A warehouse robot's welded steel frame hangs at the front from one pivot seat, which stands on this piece. Measured from the seat's centre, its four M10 screws are 36 mm to each side and 18 mm fore and aft, and two 8 mm dowels are 36 mm to each side. The frame's 4 mm floor plate lies underneath, and its front wall stands 71 mm behind the centre. A rocker swings on the seat: its two cheeks, with outer faces 43 mm fore and aft of the centre, come down on this piece 36 to 48 mm to each side to end their travel. In a hard stop, with the full load off centre toward the front, the seat pulls up with 5.8 kN. We need 1,000 a year.

The seat pulls up 71 mm ahead of the wall, so the piece works as a short cantilever: 5,800 × 71 = 412 N m. A plate 100 × 12 mm carries that at 412,000 / 2,400 = 172 N/mm², within S235. Its joint to the wall does need the floor plate's help: only the top edge can be welded there, and the upward pull opens the joint from below. So the piece is also welded to the floor plate, along its front edge and its sides, except for the middle 40 mm of each side, where the floor plate's caster holes come within 1 mm of the piece; the floor plate takes the tension. With the 12 mm thickness as the lever, that is 412,000 / 12 = 34 kN, or 86 N/mm² in a strip 100 × 4 mm. The thickness also gives the M10 screws a full thread, so no nuts are needed underneath.

The width of 100 mm puts steel under the rocker's stops, which reach 48 mm out. The plate runs 50 mm ahead of the centre, past the front cheek at 43 mm, and back to the wall, 121 mm in all.

It is laser-cut and welded in. Threads and dowel holes are finished afterwards in one jig, since welding would shift them. The dowel holes are 7.98 mm for a press fit, with a 0.5 mm lead-in on top.

The part in CadQuery (millimetres):

```python
"""Front pad. The seat's centre is at x = 0, y = -341, and the robot's front is toward -y; z = 0 is the underside, on the floor plate."""

import cadquery as cq


def corners(x, y):
    return [(x, y), (x, -y), (-x, y), (-x, -y)]


THICK = 12
BAR_W = 100
RIB_FRONT = -270
FRONT_CASTER_Y = -341
SEAT_SCREWS = corners(18, 36)
SEAT_DOWELS = [(0, 36), (0, -36)]
DOWEL_D = 8
SNUG = 0.02
DOWEL_SEAT = DOWEL_D - SNUG
LEAD_IN = 0.5  # chamfer at the mouth of each fitted bore

FRONT_SEAT = cq.Plane(origin=(0, FRONT_CASTER_Y, THICK), xDir=(0, -1, 0), normal=(0, 0, 1))  # x along the pivot

front = FRONT_CASTER_Y - BAR_W / 2
pad = (
    cq.Workplane("XY")
    .center(0, (front + RIB_FRONT) / 2)
    .rect(BAR_W, RIB_FRONT - front)
    .extrude(THICK)
    .edges("|Z")
    .fillet(3)
    .copyWorkplane(cq.Workplane(FRONT_SEAT))
    .pushPoints(SEAT_SCREWS)
    .hole(10)
    .pushPoints(SEAT_DOWELS)
    .cskHole(DOWEL_SEAT, DOWEL_SEAT + 2 * LEAD_IN, 90)
)

result = pad
```
